The front castor of a floor robot swivels on this pin. Take the underside of the fork's bore as zero, upward positive.

The acetal fork grips the pin in a Ø3.96 bore from 0 to 6.7. Above that, the pin turns in a Ø4.2 bore of the plastic chassis from 6.7 to 16.7. A clip DIN 6799 size 3.2, 0.6 mm thick, rests above the chassis and keeps the castor from falling out when the robot is lifted. Below zero there is little room: the Ø18 roller turns about a level axis 10.3 below and 6 behind the pin.

The castor carries 7 N. On a door sill the drive can push 16 N against the roller's axle. Mopped floors are damp. 60,000 a year.

Bending on the sill is the main load: 16 N × 17 mm plus 7 N × 6 mm gives 314 N mm where the pin enters the chassis. At Ø4 that is 50 MPa, easy for steel; a moulded pin of this size would creep.

I head it from C10C wire, which needs no cutting at 60,000 a year, and zinc plate it against damp. The shank is Ø4, so it presses into the fork with 0.04 mm of interference and turns freely in the chassis.

A head of Ø7 stops it under the fork. It is only 1.3 mm high, with its lower edge chamfered by 0.3, because the roller passes close beneath. The clip's groove, Ø3.2 and 0.65 wide, is rolled in and starts at 16.9, which leaves the castor 0.25 mm of end play. It lies above the bearing, where the pin no longer bends. The tip has a 0.4 mm chamfer to find both bores.

The model, in CadQuery:

```python
"""Castor stem. Z is up from the floor; the underside of the fork's bore, zero in the text above, lies at STEM_Z."""

import cadquery as cq

STEM_D = 4
STEM_Z = 19.3
STEM_TOP = 38.5
SOCKET_Z = 36

STEM_GROOVE = (SOCKET_Z + 0.2, SOCKET_Z + 0.85)  # for an E-clip DIN 6799 3.2
STEM_HEAD = (7, 1.3)

r, (head_d, head_h) = STEM_D / 2, STEM_HEAD

# A profile of (r, z) revolved about Z.
result = (
    cq.Workplane("XZ")
    .polyline([
        (0, STEM_Z - head_h),
        (head_d / 2 - 0.3, STEM_Z - head_h),
        (head_d / 2, STEM_Z - head_h + 0.3),
        (head_d / 2, STEM_Z),
        (r, STEM_Z),
        (r, STEM_GROOVE[0]),
        (1.6, STEM_GROOVE[0]),
        (1.6, STEM_GROOVE[1]),
        (r, STEM_GROOVE[1]),
        (r, STEM_TOP - 0.4),
        (r - 0.4, STEM_TOP),
        (0, STEM_TOP),
    ])
    .close()
    .revolve(360, (0, 0, 0), (0, 1, 0))
)
```
